- Turned by hand through 90° to latch the glass inner door of an incubator.
- Datum: the knob's axis and the front face of the steel latch tongue behind it.
- The tongue is 3 mm thick, runs on a flange, and has two 4.2 mm holes, 22 mm apart across the axis, through which it is driven.
- An 8 mm stud on the axis ends 10.6 mm in front of the tongue. A 15 mm washer and a screw head 9.5 mm wide sit on its end and reach to 14.6 mm.
- Under that washer a 16 mm wave spring, 0.6 mm high when fitted, presses the knob back with 60 N, so that it stays where it is left.
- The outer door closes 20.5 mm in front of the tongue. Nothing stands within 40 mm of the axis.
- Turning takes up to 0.54 N m.
- For 2 h at a time it faces a door heater at 150 °C, with hot glass behind it.
- Yearly number: 1,500.

Heat decides the material. The knob sits between hot glass and a 150 °C heater, where common knob plastics soften. PPS-GF40 stays stiff there and conducts far less heat to the hand than metal. It is injection moulded, which gives grip, hub and drive pegs in one piece.

It is 44 mm across, with six hollows 2 mm deep for the fingers. At 16 mm high it leaves 4.5 mm to the closed outer door. A 19 mm well in the front takes spring, washer and screw. Its floor is 10 mm above the tongue, which gives the spring its 0.6 mm, and the screw's head stays below the rim.

Two 4 mm pegs drive the tongue. At 0.54 N m each carries 540 / 22 = 25 N, or 2 MPa in shear. They are 2.7 mm long, so they don't scrape on the flange.

Behind, the knob is hollow with 2.5 mm walls, since a solid one would sink and warp as it cools. A rib joins the pegs to the hub round the 8.2 mm bore.

The part in CadQuery (millimetres):

```python
"""Knob. z = 0 is the back of the tongue, 3 mm behind the datum; z points to the user."""

import math
import cadquery as cq

KNOB_D = 44
KNOB_H = 16
KNOB_HUB = 10
KNOB_WELL = 19
PEG_D = 4
PEG_R = 11
STUD_D = 8
TONGUE_T = 3
SHELL = 2.5
DRAFT = 0.6
COVE = SHELL / 2
PLAY = 0.2


def cone(r1, r2, height, origin):
    return cq.Workplane(obj=cq.Solid.makeCone(r1, r2, height, cq.Vector(*origin)))


def cored(d, tip, root=0):
    """A moulded hole, d across at its tip, with draft down to its root."""
    return cone(d / 2 + (tip - root) * math.tan(math.radians(DRAFT)), d / 2, tip - root, (0, 0, root))


def knob_body(inset):
    body = cone(KNOB_D / 2 - inset, KNOB_D / 2 - inset - 0.4, KNOB_H - inset, (0, 0, TONGUE_T))
    notch = cone(8 + inset, 8.4 + inset, KNOB_H, (KNOB_D / 2 + 6, 0, TONGUE_T))
    for i in range(6):
        body = body.cut(notch.rotate((0, 0, 0), (0, 0, 1), 60 * i))
    body = body.edges("not %CIRCLE").fillet(COVE + SHELL + 0.25 - inset)
    body = body.cut(
        cone(KNOB_WELL / 2 + inset, KNOB_WELL / 2 + 0.3 + inset, KNOB_H, (0, 0, TONGUE_T + KNOB_HUB - inset))
    )
    # the top, and the floor of the screw's well
    body = body.faces("|Z").faces(">Z").edges().fillet(COVE + SHELL - inset)
    return body.faces("|Z").faces(">Z[-2]").edges().fillet(COVE + inset)


def rib_outline(z, grow):
    """A round boss with a slot across it, coved where they meet, grown outwards all round."""
    r = STUD_D / 2 + SHELL + grow
    w = (PEG_D + 0.4) / 2 + grow
    cove = COVE - grow
    cx = w + cove
    cy = math.sqrt((r + cove) ** 2 - cx**2)
    angle = math.atan2(cy, cx)
    ax, ay = r * math.cos(angle), r * math.sin(angle)
    mx, my = cx - cove * math.cos(angle / 2), cy - cove * math.sin(angle / 2)
    return (
        cq.Workplane(origin=(0, 0, z))
        .moveTo(ax, -ay)
        .threePointArc((r, 0), (ax, ay))
        .threePointArc((mx, my), (w, cy))
        .lineTo(w, PEG_R)
        .threePointArc((0, PEG_R + w), (-w, PEG_R))
        .lineTo(-w, cy)
        .threePointArc((-mx, my), (-ax, ay))
        .threePointArc((-r, 0), (-ax, -ay))
        .threePointArc((-mx, -my), (-w, -cy))
        .lineTo(-w, -PEG_R)
        .threePointArc((0, -PEG_R - w), (w, -PEG_R))
        .lineTo(w, -cy)
        .threePointArc((mx, -my), (ax, -ay))
        .close()
        .val()
    )


def knob_hollow():
    rib = cq.Solid.makeLoft(
        [
            rib_outline(TONGUE_T, 0),
            rib_outline(TONGUE_T + KNOB_H, KNOB_H * math.tan(math.radians(DRAFT))),
        ],
        True,
    )
    # the rim that the rib leaves in the well
    rim = cq.selectors.BoxSelector(
        (-STUD_D / 2 - SHELL - 0.5, -PEG_R - PEG_D, TONGUE_T + 1),
        (STUD_D / 2 + SHELL + 0.5, PEG_R + PEG_D, TONGUE_T + KNOB_H),
        boundingbox=True,
    )
    return knob_body(SHELL).cut(cq.Workplane(obj=rib)).edges(rim).fillet(COVE)


pegs = (
    cq.Workplane(origin=(0, 0, 0.3))
    .pushPoints([(0, -PEG_R), (0, PEG_R)])
    .circle(PEG_D / 2)
    .extrude(TONGUE_T - 0.3)
)

result = (
    knob_body(0)
    .cut(knob_hollow())
    .union(pegs)
    .cut(cored(STUD_D + PLAY, TONGUE_T + KNOB_HUB))
)
```
